- Keeps the inner races of two ball bearings apart on a belt drive's countershaft.
- The shaft is 15 mm in diameter.
- Bearings: type 6002. Their inner races are 20.4 mm across at the face, and the races must stand 15 mm apart, the same as the outer races in their housing.
- An M5 screw in the shaft's end clamps races, this part and a pulley against a shoulder, with about 5 kN.
- It turns with the shaft and must not touch the bearings' seals or outer races.
- Dry, inside a cover.
- 500 needed each year.

Length is what matters here. If it differs from the housing's 15 mm, the clamping screw forces the balls sideways. So I turn it from S235 steel tube and face both ends, which gives length and parallelism together.

The bore is 15.2 mm, so it slides over the shaft without steering it. The outside is 19 mm, which keeps it 0.7 mm inside the edge of the inner race and away from the seal.

That leaves a wall of 1.9 mm and an area of 102 mm². Under 5 kN the stress is 49 MPa, about a fifth of the steel's yield, so the clamped stack keeps its length.

The model, in build123d:

```python
"""Race spacer."""

import math
from collections import namedtuple
from build123d import *

Bearing = namedtuple("Bearing", "bore ring outer width")
BEARING_6002 = Bearing(15, 20.4, 32, 9)
SPACER_D = 19
SPACER_H = 15
SIDE = Plane((0, 0, 0), (1, 0, 0), (0, -1, 0))  # x and z, looking along +y


def outline(*corners):
    """A flat face through corners (x, y), or (x, y, radius) where they are rounded."""
    spots, turns = [Vector(c[0], c[1]) for c in corners], []
    for k, (corner, spot) in enumerate(zip(corners, spots)):
        radius = corner[2] if len(corner) > 2 else 0
        back, on = ((spots[j % len(spots)] - spot).normalized() for j in (k - 1, k + 1))
        half = math.radians(back.get_angle(on)) / 2
        run = radius / math.tan(half)
        turns.append([spot + back * run, spot + (back + on).normalized() * (radius / math.sin(half) - radius), spot + on * run] if radius else [spot])
    edges = []
    for turn, following in zip(turns, turns[1:] + turns[:1]):
        if len(turn) == 3:
            edges.append(Edge.make_three_point_arc(*turn))
        if (following[0] - turn[-1]).length > 1e-6:
            edges.append(Edge.make_line(turn[-1], following[0]))
    return Face(Wire(edges))


def turned(*profile, mode=Mode.ADD, at=Location()):
    """A profile of (radius, z) revolved about z."""
    return add(at * Solid.revolve(SIDE * outline(*profile), 360, Axis.Z), mode=mode)


def tube(bore, outside, z0, z1, mode=Mode.ADD, at=Location()):
    return turned((bore / 2, z0), (outside / 2, z0), (outside / 2, z1), (bore / 2, z1), mode=mode, at=at)


with BuildPart() as spacer:
    tube(BEARING_6002.bore + 0.2, SPACER_D, 0, SPACER_H)

result = spacer.part
```
